The back of a robot hand's longest fingertip needs a hard cover; a rubber pad forms the gripping side and the end cap. Origin at the end joint, x toward the tip, z toward the gripping side. The tip is 54 mm long, and cover and pad meet at z = 1. Inside lies a metal tang 7.9 mm wide, its back face at z = -2, with 2.4 mm holes at x = 12 and 39. Toward the joint the tang grows into a lug of the same width that reaches back to z = -5.8 and must pass out of the cover. The next segment's cover, about as wide, reaches past the joint to x = 5 when the finger is straight, and the tip bends up to 69° against it, toward the gripping side. The pad needs a rim to seat against. No fastener may show from the back. Quantity: 1,000 a year.

No fastener may show, so the screws come from the gripping side, through the tang, into two blind bosses inside the cover. The bosses stand on the tang's back face at z = -2, and their pilot holes are sized for 2.2 mm tapping screws. PC-ABS takes such threads well and moulds to the tapered, rounded form.

The wall is 1.3 mm. The cover is 17.6 mm wide at its root and narrows toward the tip. It starts at x = 5.3 with an end wall, in which an opening 8.4 mm wide, down to z = -6.2, lets the lug out with 0.25 mm a side and 0.4 mm behind it. The rim's corner at the root is cut off at a slant, from z = -1 at x = 5.3 to the seam at x = 7, to clear the next segment's cover when the tip bends. The far end is cut at a slant from x = 48.5 at the seam, where the rubber cap takes over. The rim is plain and open, so the pad's lip can sit inside it. Everything draws along z, and a two-plate mould without slides is enough.

CAD program (CadQuery, mm):

```python
"""Long tip cover."""

import math
import cadquery as cq

DRAFT = math.tan(math.radians(1))
SHUT_OFF = math.tan(math.radians(3))  # the edges of a cover's openings, where the halves of its mould meet
TAPPING_PILOT = 1.75
LUG_HALF = 3.95
COVER_WALL = 1.3
COVER_EDGE = 0.6
TIP_BASE = 5.3
TANG_HALF = 2
TANG_SCREW = 12
TANG = 44
LENGTH = 54
WHITE = 48.5  # where the cover ends at its seam
SLANT = 0.35
SEAM = 1
HALF, BACK = (8.8, 7.4), (-10.5, -8)  # at the root and at the tip
DOME = 5
MID = SEAM + 0.3
POWER = 2.6


def across(points, half):
    """Extrudes an outline in x and z to both sides."""
    return cq.Workplane("XZ").polyline(points).close().extrude(half, both=True)


def section(x, half, back, mid, slope, count=12):
    """The outline across X at x, from the height mid down to the back; it leans in by the draft."""
    high = back - mid
    lean = min(slope * abs(high), 0.6 * half)
    fine = []
    for k in range(401):
        t = k * math.pi / 400
        r = math.sin(t) ** (2 / POWER) if 0 < k < 400 else 0
        y = (half - lean * r) * math.copysign(abs(math.cos(t)) ** (2 / POWER), math.cos(t))
        fine.append(cq.Vector(x, y, mid + high * r))
    run = [0]
    for a, b in zip(fine, fine[1:]):
        run.append(run[-1] + (b - a).Length)
    points = [fine[0]]
    for k in range(1, count):
        s = run[-1] * k / count
        i = max(j for j in range(400) if run[j] <= s)
        points.append(fine[i] + (fine[i + 1] - fine[i]) * ((s - run[i]) / (run[i + 1] - run[i])))
    points.append(fine[-1])
    ways = [cq.Vector(0, -lean, way * high).normalized() * (run[-1] / count) for way in (1, -1)]
    curve = cq.Edge.makeSpline(points, tangents=ways, parameters=list(range(count + 1)), scale=False)
    return cq.Wire.assembleEdges([curve, cq.Edge.makeLine(curve.endPoint(), curve.startPoint())])


def rounded(row, depth):
    """Rows that close the far end over depth with a dome."""
    x, half, back = row
    return [
        (x - depth * (1 - math.sqrt(1 - f * f)), half * f, MID + (back - MID) * f)
        for f in (1, 0.99, 0.97, 0.93, 0.87, 0.8, 0.7, 0.6, 0.5, 0.4, 0.3, 0.2, 0.12)
    ]


def even(rows, count):
    """Rows at even steps, on curves that pass through the given ones and never overshoot them."""
    steps = [math.hypot(b[0] - a[0], max(abs(b[1] - a[1]), abs(b[2] - a[2]))) for a, b in zip(rows, rows[1:])]
    rates = [[(v - u) / h for u, v in zip(a, b)] for a, b, h in zip(rows, rows[1:], steps)]
    slopes = [rates[0]]
    for a, b in zip(rates, rates[1:]):
        slopes.append([2 * p * q / (p + q) if p * q > 0 else 0 for p, q in zip(a, b)])
    slopes.append(rates[-1])
    out = []
    for i in range(count):
        s, k = i * sum(steps) / (count - 1), 0
        while k < len(steps) - 1 and s > steps[k]:
            s, k = s - steps[k], k + 1
        t, h = s / steps[k], steps[k]
        out.append([
            (1 + 2 * t) * (1 - t) ** 2 * a + t * (1 - t) ** 2 * h * p + t * t * (3 - 2 * t) * b + t * t * (t - 1) * h * q
            for a, b, p, q in zip(rows[k], rows[k + 1], slopes[k], slopes[k + 1])
        ])
    return out


def steepness(rows, k, i):
    a, b = rows[max(k - 1, 0)], rows[min(k + 1, len(rows) - 1)]
    return math.hypot(1, (b[i] - a[i]) / (b[0] - a[0]))


def tip_body(wall=0, sections=24):
    """The smooth lower half of the tip along X. With a wall: the room inside, open at the start."""
    rows = []
    for x, share in ((3, 0), (LENGTH / 3, 0.15), (LENGTH, 1)):
        half, back = (a + (b - a) * share for a, b in (HALF, BACK))
        rows.append((x, half, back))
    mid = MID
    if wall:
        rows = [
            (
                r[0] - (k == 0) - wall * (k == len(rows) - 1),
                r[1] - wall * steepness(rows, k, 1),
                r[2] + wall * steepness(rows, k, 2),
            )
            for k, r in enumerate(rows)
        ]
        mid += 1
    rows = even(rows[:-1] + rounded(rows[-1], DOME - wall), sections)
    wires = [section(*r, mid, 1.5 * DRAFT * min(steepness(rows, k, 1), 4)) for k, r in enumerate(rows)]
    return cq.Workplane(obj=cq.Solid.makeLoft(wires))


def taper(x, z, d, length, draft):
    """A drafted boss or core pin, which grows downwards if the draft is positive."""
    return cq.Workplane(
        obj=cq.Solid.makeCone(d / 2, d / 2 + draft * length, length, cq.Vector(x, 0, z), cq.Vector(0, 0, -1))
    )


def notch(half, back, lean=SHUT_OFF):
    """The section of a drafted opening that runs out at a cover's rim."""
    mouth = half + lean * (12 - back)
    return [(mouth, 12), (-mouth, 12), (-half, back), (half, back)]


skin = (
    tip_body()
    .intersect(across([(TIP_BASE, SEAM), (TIP_BASE + 0.28, -15), (60, -15), (60, SEAM)], 15))
    .faces("<X")
    .edges("<Z")
    .fillet(COVER_EDGE)
)

wall = TIP_BASE + COVER_WALL
hollow = (
    tip_body(COVER_WALL)
    .cut(across([(0, 5), (0, -15), (wall + 0.3, -15), (wall - 0.05, 5)], 15))
    .union(
        cq.Workplane("YZ", origin=(2, 0, 0))
        .polyline(notch(LUG_HALF + 0.25, -6.2))
        .close()
        .extrude(wall + 1 - 2)
    )
)
for x in (TANG_SCREW, TANG - 5):
    hollow = hollow.cut(taper(x, -TANG_HALF, 4.4, 10, DRAFT))
    hollow = hollow.union(taper(x, -1, TAPPING_PILOT + 0.08, 7.1, -0.6 * DRAFT))
hollow = hollow.union(across([(2, -5), (9.5, 4), (2, 4)], 15))

# the zone at the tip's end where the rubber cap takes over
pad_zone = [
    (WHITE + 14 * SLANT, SEAM - 14),
    (LENGTH + 9, SEAM - 14),
    (LENGTH + 9, 12),
    (WHITE - 4 * SLANT, SEAM + 4),
]
hollow = hollow.union(across(pad_zone, 15))

result = skin.cut(hollow)
```
